This plate closes the rear of a round pressure gauge and carries its case on an off-centre stem; 3,000 are needed a year, for -40 to 60 C. From its rear face and the case's axis, the case (27.3 mm outside, 25.6 inside) begins 1.2 mm forward, and the stem's 9.96 mm boss, 3.7 mm below the axis, ends in a 17.6 mm shoulder 1.6 mm forward, with a keying dowel (1.5 mm) 7 mm right of it, seen from the front. A bought rubber relief plug must blow out rearward past a nut around the stem, whose skirt has a radius of 8 mm and whose wider head, up to 11 mm in radius, starts 13.2 mm behind the plate: it fits a 6 mm hole in a 1.1 mm wall, has a 7.5 mm flange behind and a bead 6.6 mm wide and 0.6 mm long in front, and a sensing tube passes it 2 mm forward, while the case may take 150 N sideways 20 mm forward.

Stem, case and plug all meet in this one disc, so their places decide it. It is turned from 304, then drilled and polished, and can be laser welded to boss and case.

- A 25.54 mm spigot, 0.4 mm high, centres the case, which stands on a 27.8 mm rim.
- The stem is off-centre, so a plate that rotated on it would also shift the case sideways. The 1.6 mm dowel hole holds the angle within about 0.6 degrees.
- The plug hole lies 8.8 mm above the axis. Its flange then starts at 5.05 mm, clear of the nut's skirt, which reaches 4.3 mm. The nut's head reaches up to 7.3 mm and can catch the flying plug, but only 13.2 mm behind the plate, and the plug is out of its hole after 1.7 mm.
- The plate is 1.6 mm thick, but the plug grips only 1.1 mm. A 0.5 mm deep countersink takes the rest, so the bead can spread there and stands only 0.1 mm proud, 0.3 mm clear of the tube.

The side load brings 150 x 18.8 = 2,820 N·mm to the case's seam. How the plate bends around its three holes needs a test.

The model, in FreeCAD:

```python
"""Back plate."""

import FreeCAD as App
import Part
from FreeCAD import Vector

SLIP = 0.06
BREAK, FINE_BREAK = 0.2, 0.1
RIM_D, RIM_T, RIM_R = 27.8, 1.2, 0.5
CASE_BORE = 25.6
BACK_T = 1.6
PLUG_D = 6
PLUG_Y = 8.8
PLUG_SINK = 0.5
STEM_Y = -3.7
STEM = Vector(0, STEM_Y, 0)
BOSS_D = 10
DOWEL_HOLE = 1.6
DOWEL = Vector(7, 0, 0)


def countersunk_hole(radius, sink, y):
    hole = Part.makeCylinder(radius, BACK_T + 2, Vector(0, y, -1))
    cone = Part.makeCone(radius, radius + sink, sink, Vector(0, y, BACK_T - sink))
    return [hole, cone]


rim = Part.makeCylinder(RIM_D / 2, RIM_T)
rim = rim.makeFillet(RIM_R, [e for e in rim.Edges if abs(e.CenterOfMass.z) < 1e-4])

plate = Part.makeCylinder((CASE_BORE - SLIP) / 2, BACK_T)
plate = plate.makeChamfer(
    FINE_BREAK, [e for e in plate.Edges if abs(e.CenterOfMass.z - BACK_T) < 1e-4]
)

back = rim.fuse(plate).removeSplitter()

cutters = countersunk_hole(BOSS_D / 2, BREAK, STEM_Y)
cutters.append(Part.makeCylinder(DOWEL_HOLE / 2, BACK_T + 2, STEM + DOWEL + Vector(0, 0, -1)))
cutters += countersunk_hole(PLUG_D / 2, PLUG_SINK, PLUG_Y)
for cutter in cutters:
    back = back.cut(cutter)

result = back.removeSplitter()
Part.show(result)
```
